- Long horizontal rail between two corner posts of an instrument base. Three are used per base, two of them joined by a cross member that helps carry the electronics.
- Posts: facing sides 1,120 mm apart. Each has an 8 mm slot with a 3.5 mm lip, centred 20 mm behind the base's outer face. It takes an M8 button head, and a key reaches it through the post.
- Cross member: 80 mm wide, 40 mm high, centred 305 mm left of the rail's middle. It butts on the inner face. Two M8 button screws stand out of its end at 285 and 325 mm, at mid-height, and must be tightened from outside.
- Load from the cross member: 100 N at rest, 300 N over a threshold.
- Height available: 40 mm. The outer face is visible.
- 75 a year.

A 40 x 40 mm profile in 6063-T6 fits the height and brings its own joints. Sawn to 1,120 mm, it has its core tapped M8, 19 mm deep, at both ends, so one screw from each post's slot draws it tight.

The inner face has an open slot, and the cross member's screw heads slide into it. To tighten them, two 7 mm holes at 285 and 325 mm go in from the outer face through the core to that slot; a 5 mm key passes. Otherwise the outer face is closed and plain. Top and underside are slotted too.

At 300 N the bending moment is 300 x 255 x 865 / 1,120 = 59 N m. Counting only the upper and lower lips as section, that is about 20 MPa, far below the alloy's yield.

All three rails are drilled alike. Where there is no cross member the two holes stay unused, which is cheaper than a second part number.

The part in CadQuery (millimetres):

```python
"""Sill rail."""

import cadquery as cq

CELL = 40
WIDE = 80
SLOT = 8
CORE = 6.8
PROFILE_R = 4
CHAMBER = [(16.5, -10), (16.5, 10), (12.5, 10), (7.5, 5.5), (7.5, -5.5), (12.5, -10)]  # behind each slot or closed face
CORE_THREAD, KEY_HOLE = 19, 7
HALF_W = 640
LONG = 2 * (HALF_W - WIDE)
BEARER_X = -305

slots = "RTB"

section = (
    cq.Sketch()
    .rect(CELL, CELL)
    .vertices()
    .fillet(PROFILE_R)
    .reset()
    .circle(CORE / 2, mode="s")
    .rarray(CELL - 10, CELL - 10, 2, 2)
    .rect(5.5, 5.5, mode="s")
    .reset()
)
end = cq.Workplane("YZ", origin=(-LONG / 2, 0, 0))
rail = end.placeSketch(section).extrude(LONG)

# slots names the open sides: Right, Top, Left, Bottom
chamber = end.polyline(CHAMBER).close().extrude(LONG)
mouth = end.center(CELL / 2, 0).rect(12, SLOT).extrude(LONG)
for quarters, side in enumerate("RTLB"):
    cutter = chamber.union(mouth) if side in slots else chamber
    rail = rail.cut(cutter.rotate((0, 0, 0), (1, 0, 0), 90 * quarters))

# M8 in the core at both ends
thread = end.circle(8 / 2).extrude(CORE_THREAD)
rail = rail.cut(thread).cut(thread.mirror("YZ"))

key_holes = (
    cq.Workplane("XZ", origin=(BEARER_X, -CELL / 2, 0))
    .rarray(CELL, 1, 2, 1)
    .circle(KEY_HOLE / 2)
    .extrude(-(CELL - 9))
)
result = rail.cut(key_holes)
```
